Four lamps on a pool robot must show through its top, and this part lets their light out and keeps the water from the electronics. Datum: the flat top of the sealed lid, on the centre of the lamp row.

The lid has a round-ended slot there, 42 x 6 mm, with the lamps below it at 10 mm pitch. Above lies a decorative deck with a slot of 46.8 x 10.8 mm; its underside is at least 2.5 mm up and its outer face about 5 mm up. The part should end level with that face. It is put on the lid from above before the deck is fitted, and is never removed.

Pressure reaches 29 kPa at 3 m depth, from outside. The robot sees sun, chlorine and knocks. Output is 100,000 a year.

A moulding that passes light and stands knocks means polycarbonate here. It must be a UV-stabilised grade, since plain polycarbonate yellows and turns brittle in the sun. The water presses the part down on the lid, so I put a flange outside and let the pressure help the joint: on 50 x 14 mm it gives about 0.029 x 660 = 19 N. The flange is bonded on a land some 3.7 mm wide round the slot, and at 1.3 mm thick it stays clear of the deck.

A raised body, 46 x 10 mm, stands 5.1 mm high to end level with the deck, with about 0.4 mm of gap round it and a 0.4 mm chamfer on its edge. It is hollow from below and leaves a top 1.7 mm thick. That keeps the moulding free of a thick core, which would sink and spoil the view. The top spans only 6.6 mm, so the depth hardly loads it. Both inside and outside have 1 degree of draft, and a plain two-part mould does it.

The model, in FreeCAD:

```python
"""Light window."""

import math

import FreeCAD as App
import Part
from FreeCAD import Vector

DRAFT = 1
WINDOW_W = 10
WINDOW_L = 46
WINDOW_Z = 165.6
SPINE_Z = 160.5


def slot(length, width, z=0):
    """Outline of a slot along y, centred on the z axis."""
    r = width / 2
    y = (length - width) / 2
    return Part.Wire([
        Part.Arc(Vector(r, y, z), Vector(0, y + r, z), Vector(-r, y, z)).toShape(),
        Part.LineSegment(Vector(-r, y, z), Vector(-r, -y, z)).toShape(),
        Part.Arc(Vector(-r, -y, z), Vector(0, -y - r, z), Vector(r, -y, z)).toShape(),
        Part.LineSegment(Vector(r, -y, z), Vector(r, y, z)).toShape(),
    ])


def drafted_slot(length, width, height):
    """Solid slot that narrows upwards by DRAFT degrees on each side."""
    d = 2 * height * math.tan(math.radians(DRAFT))
    return Part.makeLoft(
        [slot(length, width), slot(length - d, width - d, height)], True, True
    )


flange = Part.Face(slot(WINDOW_L + 4, WINDOW_W + 4)).extrude(Vector(0, 0, 1.3))

height = WINDOW_Z - SPINE_Z
body = drafted_slot(WINDOW_L, WINDOW_W, height)
top_edges = [e for e in body.Edges if e.BoundBox.ZMin > height - 0.01]
body = body.makeChamfer(0.4, top_edges)

window = flange.fuse(body).removeSplitter()
window = window.cut(drafted_slot(WINDOW_L - 3.4, WINDOW_W - 3.4, height - 1.7))

result = window
Part.show(result)
```
